Stacked 24 mm high, these sheets form the standing core of a brushless motor that gives up to 11.2 N m, inside a ring of twenty magnets with an 86 mm bore turning at up to 1,745 rpm. The stack is pressed onto a 48 mm seat whose keyway sets its angle and narrows along the stack from 3.9 to 3.06 mm in width and from 1.55 to 1.13 mm in depth; it carries 18 coils, each of nine turns of nine 0.5 mm wires, wound in place, and at its outside three flat sensors, 4 mm wide and 1.5 mm thick, stand 60 degrees apart at radius 41.7 in front of teeth. With 48 sheets to a motor, the need is 288,000 a year.

Ten pole pairs at 1,745 rpm reverse the flux at 290 Hz, so the core is thin electrical steel, 0.5 mm M400-50A. A progressive die cuts it. Six 2 mm pegs, 0.25 mm high, lock each sheet to the next, and the stack leaves the die whole, with no welding or loose sheets. Pegs on every sheet would also lock each stack to its neighbour in the die. So one sheet in 48, the one whose pegs would stand out of the stack's end, has six 2 mm holes right through instead; the program builds it as `end_sheet`. The pegs of the sheet behind it fill 0.25 mm of these holes and leave 0.25 mm free. The insulating plate on that end has pockets to centre it on pegs; its designer is asked for six pegs in their place, 1.9 mm wide and 0.2 mm high, which enter the holes.

The outside is 85 mm, for a gap of 0.5 mm to the magnets. Eighteen teeth, 5.5 mm wide, take one coil each. A slot then has some 80 mm² for 32 mm² of copper, with room for its lining. The 2.2 mm slot mouth lets the wire in, and the tooth tips hold the coils. The bore is 47.92 mm, a press fit of 0.08 mm, and a tab 3 mm wide enters the keyway. Three teeth have notches 4.2 mm wide and 1.6 mm deep for the sensors.

The part in build123d (millimetres):

```python
"""Lamination."""

from build123d import *

STATOR_R, STATOR_BORE_R, YOKE_R, TOOTH_W, TIP_R, SLOT_GAP, SLOTS = 42.5, 24, 28, 5.5, 41, 2.2, 18
SHEET = 0.5
STACK_KEY_W = 3
STACK_KEY_DEEP = 1.1
LOCKS, LOCK_R, LOCK_D, LOCK_HIGH, STACK_PRESS = 6, 28, 2, 0.25, 0.08  # pressed on, the pack holds some 120 N m; its key only clocks it
HALL_ANGLES = (-60, 0, 60)
HALL_NOTCH = (1.6, 4.2)
UP = (Align.CENTER, Align.CENTER, Align.MIN)


def rounded(corners):
    """A face from its (x, y, corner radius) corners."""
    with BuildSketch() as face:
        Polygon(*[p[:2] for p in corners], align=None)
        for x, y, radius in corners:
            fillet(face.vertices().sort_by_distance((x, y, 0))[0], radius)
    return face.sketch


def slot_corners(tips=True):
    """A winding slot about +x as (x, y, corner radius), with or without the tooth tips that close it."""
    flank = lambda r: tuple(Vector(r, -TOOTH_W / 2).rotate(Axis.Z, 180 / SLOTS))[:2]
    mouth = [(*flank(TIP_R - 1.3), 0.5), (TIP_R, SLOT_GAP / 2, 0.3), (STATOR_R + 1, SLOT_GAP / 2, 0.3)] if tips else [(*flank(STATOR_R), 0.3)]
    side = [(*flank(YOKE_R), 0.6), *mouth]
    return [*[(x, -y, r) for x, y, r in side], *side[::-1]]


def slots(corners):
    slot = rounded(corners)
    with BuildSketch() as pattern:
        with PolarLocations(0, SLOTS, 180 / SLOTS):
            add(slot)
    return pattern.sketch


with BuildPart() as lamination:
    with BuildSketch():
        Circle(STATOR_R)
        Circle(STATOR_BORE_R - STACK_PRESS / 2, mode=Mode.SUBTRACT)
        with Locations((STATOR_BORE_R, 0)):
            Rectangle(2 * STACK_KEY_DEEP, STACK_KEY_W)
        add(slots(slot_corners()), mode=Mode.SUBTRACT)
        with Locations(*[Rot(0, 0, a) * Pos(STATOR_R, 0) for a in HALL_ANGLES]):
            Rectangle(2 * HALL_NOTCH[0], HALL_NOTCH[1], mode=Mode.SUBTRACT)
    extrude(amount=SHEET)
    blank = lamination.part
    with PolarLocations(LOCK_R, LOCKS):
        Cylinder(LOCK_D / 2, SHEET + LOCK_HIGH, align=UP)
        Cylinder(LOCK_D / 2, LOCK_HIGH, align=UP, mode=Mode.SUBTRACT)

# One sheet in 48 ends the stack: with holes in place of pegs, it doesn't lock to the next stack in the die
with BuildPart() as end_sheet:
    add(blank)
    with PolarLocations(LOCK_R, LOCKS):
        Cylinder(LOCK_D / 2, SHEET, align=UP, mode=Mode.SUBTRACT)

# The other 47 are alike
result = lamination.part
```
